A 0.36 kg motor rotor turns at up to 7,680 rpm and has to be balanced to about 1 g mm by taking metal away at each end; this ring is that metal. It is pressed onto a shaft seat of 12.035 mm, against the end of a steel yoke 22.3 mm across. Round the yoke lie magnets 28.4 mm across, of alternating polarity. A cord sleeve is wound over magnets and rings together, inside a 30 mm stator bore. Each rotor takes two, so 6,000 a year.

A steel ring here would short the magnets' flux from pole to pole. Brass doesn't, it is dense, and it drills cleanly, so the ring is turned from C360 bar.

It is 28.4 mm across, the same as the magnets, so the sleeve is wound on one even cylinder. The bore is 12 mm, which makes a press fit on the 12.035 mm seat; 0.3 mm chamfers at both ends let it start from either side.

At 3 mm thick it has enough to give. A 3 mm hole drilled at 11 mm radius until the tip of its 118° point is 2 mm deep removes 0.084 g, or 0.9 g mm, and still leaves 1 mm under it. The 1 g mm is what may remain, not what has to go: the magnets weigh 89 g together, and if they sit 0.05 mm off centre, the thickness of their glue, they make 4.4 g mm, or 2.2 g mm at each end. Three such holes 25° apart take away 2.6 g mm, and the ring has room for fourteen. The holes are made on the balancing machine and differ from rotor to rotor, so the ring itself is plain.

The model, in CadQuery:

```python
"""Balance ring."""

import cadquery as cq

EDGE = 0.3
MAGNET_T = 3
GLUE = 0.05
YOKE_D = 22.3
YOKE_BORE = 12
MAGNET_D = YOKE_D + 2 * (GLUE + MAGNET_T)
RING_T = 3
outside = MAGNET_D
bore = YOKE_BORE
length = RING_T
lead_in = EDGE

part = cq.Workplane("XY").circle(outside / 2).circle(bore / 2).extrude(length)
if lead_in:
    part = part.edges(cq.selectors.RadiusNthSelector(0)).chamfer(lead_in)

result = part
```
